Two rows of lithium cells lie side by side in a battery pack and need insulation between them, above all at the end where the pack's plus and minus tabs sit next to each other at up to 16.8 V. Taking the middle of the four cells as datum, the cells are 21.2 mm across with 0.4 mm between the rows and reach 70.7 mm each way; a metal strip joins the rows at the right end, the tabs are at the left, where a fuse on the plus tab stands out to 72.3 mm, support ribs rise to 4 mm below the cells' axes, and a lead crosses 7.6 mm above them. The pack is carried on walks, so the piece must stand vibration; yearly need, 10,000.

Fish paper is a tough insulating card that cells don't rub through quickly, and at 0.4 mm it fills the gap between the rows. A plain rectangle is enough, die-cut from sheet.

Its length is 142.8 mm, set off-centre. At the right it ends at 70.5 mm, just short of the strip that joins the rows. At the left it reaches 72.3 mm, so it stands 1.6 mm out beyond the cells, between the two tabs where a short would be worst.

It needn't be as high as the cells, because they are close only near their axes. It is 10.5 mm high, from 3.85 mm below the axes, just over the ribs, to 6.65 mm above, just under the lead. It is bonded to one cell before the second row goes in.

The part in FreeCAD (millimetres):

```python
"""Cell barrier. Fish paper between the two rows; it stands out between the string's two ends.
Drawn flat: x runs along the cells from their middle, y up from their axes; z = 0 is one face, 0.2 from the middle of the gap."""

import FreeCAD as App
import Part
from FreeCAD import Vector

CELL_L = 70.5
BARRIER_OVERHANG, BARRIER_H, BARRIER_RISE, BARRIER_T = 1.8, 10.5, 1.4, 0.4

barrier = Part.makeBox(
    2 * CELL_L + BARRIER_OVERHANG,
    BARRIER_H,
    BARRIER_T,
    Vector(-CELL_L - BARRIER_OVERHANG, BARRIER_RISE - BARRIER_H / 2, 0),
)

result = barrier
Part.show(result)
```
